This cover closes one side of a robot's wrist and carries a bearing of the tilting part.

- Datum: the housing's flat side face; outward is positive, and the tilt axis is the centre.
- The housing has a 140 mm bore with an O-ring in its chamfered mouth. Its face reaches 81 mm ahead of the axis and 121 behind, where the housing steps outward by 10.
- Taper roller bearing, 55 mm outside, from −2 to 15. A cap with a 55 mm spigot follows it in the same bore, through a shim, and seats at 21. The cap carries an O-ring, and four M4 screws on a 63.4 mm circle hold its flange of 73.6 mm.
- A gear turns inside: rim 130 mm, back at −3.5. Its screw heads sweep from 65 to 85 mm diameter, out to 2.5.
- Bearing load: up to 9 kN across the axis and 4 kN outward.
- Gear oil inside; coolant and knocks outside.
- Customers want two M6 threads outside.
- Quantity: 1,500 a year.

The bearing must be true to the housing bore, or the bevel gears inside lose their contact. So a spigot of 139.94 mm, 6 long, and the bearing seat of 54.98 are milled in one set-up. The outside follows in a second.

A356 is light, which matters at the end of a long arm, and strong enough: 9 kN / (55 × 17 mm) = 9.6 MPa in the seat. Sand casting gives the domed outside without a core.

Inside, a 133 mm recess leaves 1.5 round the gear's rim and behind it. A ring-shaped groove from 63 to 92 mm diameter, 4 deep from the datum, clears the screw heads by 1.5 in depth and by at least 1 at the sides, and leaves metal round the bearing. The bearing seat runs right through, so the cap and shim set the bearing from outside.

Two M6 screws hold the part behind the axis, and five M4 the rim, where there is little width. The 4 kN outward is about 0.6 kN a screw on average. The heads sit in counterbores, nearly flush.

The rear edge stays as cast, and a sand casting can be 1 mm out there. If the edge started right at the housing's step, its draft of 2° would leave only 0.7 at the joint, and a cover might not go in. So it starts 1.5 further forward, which leaves 2.2, or 1.2 at worst.

The part in FreeCAD (millimetres):

```python
"""Left wrist cover. The origin is the wrist's centre, on the tilt axis: the housing's side face lies at y = -76, outward is -Y, and +X points behind the axis."""

import math
import FreeCAD as App
import Part
from FreeCAD import Vector

LEAD_IN = 0.5
TIGHT = 0.02
PITCH = {4: 0.7, 6: 1}
CLEARANCE = {4: 4.5, 6: 6.6}
COUNTERBORE = {4: 8, 6: 11}
OUT, INWARD = Vector(0, -1, 0), Vector(0, 1, 0)


def spot(level, at=(0, 0)):
    """The point at a level outward from the wrist's centre; at gives x and z."""
    return Vector(at[0], -level, at[1])


def polar(r, angle):
    return r * math.cos(math.radians(angle)), r * math.sin(math.radians(angle))


def bolt_circle(d, count, first=0):
    return [polar(d / 2, first + 360 * k / count) for k in range(count)]


def outline(points, radii):
    """A closed wire through points, each corner rounded by its radius."""
    runs = []
    for k, (p, r) in enumerate(zip(points, radii)):
        if not r:
            runs.append([p])
            continue
        u = (points[k - 1] - p).normalize()
        v = (points[(k + 1) % len(points)] - p).normalize()
        half = u.getAngle(v) / 2
        middle = (u + v).normalize()
        runs.append([p + u * (r / math.tan(half)), p + middle * (r / math.sin(half) - r), p + v * (r / math.tan(half))])
    edges = []
    for run, following in zip(runs, runs[1:] + runs[:1]):
        if len(run) > 1:
            edges.append(Part.Arc(*run).toShape())
        edges.append(Part.LineSegment(run[-1], following[0]).toShape())
    return Part.Wire(edges)


def oblong(a0, a1, b0, b1, r, level):
    corners = [(a0, b0), (a1, b0), (a1, b1), (a0, b1)]
    return outline([spot(level, c) for c in corners], [r] * 4)


def turn(profile):
    """Revolves a half section of (r, level) or (r, level, radius) about the tilt axis."""
    points = [Vector(c[0], -c[1], 0) for c in profile]
    radii = [c[2] if len(c) > 2 else 0 for c in profile]
    return Part.Face(outline(points, radii)).revolve(Vector(0, 0, 0), INWARD, 360)


def boss(corners, foot, top, lean, r):
    """The body from foot to top whose sides rise from an outline, leaning inward, every edge rounded by r."""
    body = Part.makeBox(400, top - foot, 400, Vector(-200, -top, -200))
    angle = math.radians(lean)
    for a, b in zip(corners, corners[1:] + corners[:1]):
        out = Vector(b[1] - a[1], 0, a[0] - b[0]).normalize() * math.cos(angle) + OUT * math.sin(angle)
        body = body.cut(Part.makeCylinder(1000, 1000, spot(foot, a), out))
    return body.makeFillet(r, body.Edges)


def tapped(d, depth, level, at):
    """A threaded hole at its nominal diameter, with the drill's end below it."""
    r, run_out = (d - PITCH[d]) / 2, 2 * PITCH[d]
    thread = Part.makeCylinder(d / 2, depth, spot(level, at), INWARD)
    drill = Part.makeCylinder(r, run_out, spot(level - depth, at), INWARD)
    point = Part.makeCone(r, 0, r / math.tan(math.radians(59)), spot(level - depth - run_out, at), INWARD)
    return thread.multiFuse([drill, point])


COVER_END = 121  # the housing's step
REAR_ROOM = 1.5  # the cast rear edge starts so far ahead of the step, as a sand casting can be 1 mm out
WRIST_HALF = 86
COVER_FACE = 76
HEAD_BORE = 140
COVER_HOLES = [(106, 10), (106, -22)]

# diameter, grip and places
WRIST_COVER_SCREWS = [
    (6, 5, [(104, 38), (106, -42)]),
    (4, 4, [(68, 49), (82, -27), *(polar(75.5, a) for a in (100, 160, 235))]),
]

COVER_BACK, SPIGOT_END, TRUNNION_BEARING, CAP_FACE, COVER_TOP = 68, 70, 74, 97, 103

# outside
rear = COVER_END - REAR_ROOM
outside = turn([(0, COVER_BACK), (80.5, COVER_BACK), (80, 82, 2), (73, 84, 2), (70, 90, 5), (50, 93, 6), (44, COVER_TOP, 3), (0, COVER_TOP)])

notch = boss([(-8, -90), (8, -90), (8, -61), (-8, -61)], WRIST_HALF - 1, COVER_TOP, -8, 2)
outside = outside.cut(notch.rotated(Vector(0, 0, 0), Vector(0, 1, 0), 10))

outside = outside.fuse(boss([(10, -58), (rear - 10, -57), (rear, -46), (rear, 60), (10, 68)], 56, WRIST_HALF, 2, 4))

inset = 6 * math.tan(math.radians(20))
oval_pad = Part.makeLoft([
    oblong(rear - 29, rear - 2, -35, 24, 13, WRIST_HALF - 3),
    oblong(rear - 29 + inset, rear - 2 - inset, -35 + inset, 24 - inset, 13 - inset, WRIST_HALF + 3),
], True, True)
outside = outside.fuse(oval_pad).removeSplitter()

# cuts
spigot = (HEAD_BORE - 0.06) / 2
bearing = (55 - TIGHT) / 2
o_ring = 55.02 / 2
cuts = [
    # spigot end
    Part.makeBox(400, 30, 400, Vector(-200, -SPIGOT_END, -200)),
    # joint face
    turn([(spigot, COVER_FACE), (140, COVER_FACE), (140, SPIGOT_END), (spigot - LEAD_IN, SPIGOT_END), (spigot, SPIGOT_END + LEAD_IN)]),
    # room for the face gear
    Part.makeCylinder(133 / 2, TRUNNION_BEARING - SPIGOT_END, spot(TRUNNION_BEARING), INWARD),
    # room for screw heads
    turn([(63 / 2, TRUNNION_BEARING), (92 / 2, TRUNNION_BEARING), (92 / 2, TRUNNION_BEARING + 6), (63 / 2, TRUNNION_BEARING + 6)]),
    # bearing
    turn([(0, COVER_TOP + 1), (bearing, COVER_TOP + 1), (bearing, TRUNNION_BEARING + LEAD_IN), (bearing + LEAD_IN, TRUNNION_BEARING), (0, TRUNNION_BEARING)]),
    # cap recess
    Part.makeCylinder(74 / 2, COVER_TOP + 1 - CAP_FACE, spot(CAP_FACE), OUT),
    # lead for the O-ring
    turn([(0, CAP_FACE - 2), (o_ring, CAP_FACE - 2), (o_ring, CAP_FACE - LEAD_IN), (o_ring + LEAD_IN, CAP_FACE), (0, CAP_FACE)]),
]

# cap screws
cuts += [tapped(4, 8 + 2 * PITCH[4], CAP_FACE, at) for at in bolt_circle(63.4, 4, 20)]

# accessory holes
cuts += [tapped(6, 8, WRIST_HALF + 3, at) for at in COVER_HOLES]

# screw heads and screws
for d, grip, places in WRIST_COVER_SCREWS:
    for at in places:
        seat = spot(COVER_FACE + grip, at)
        cuts.append(Part.makeCylinder(COUNTERBORE[d] / 2, 12, seat, OUT))
        cuts.append(Part.makeCylinder(CLEARANCE[d] / 2, grip + 1, seat, INWARD))

part = outside
for tool in cuts:
    part = part.cut(tool)

result = part.removeSplitter()
Part.show(result)
```
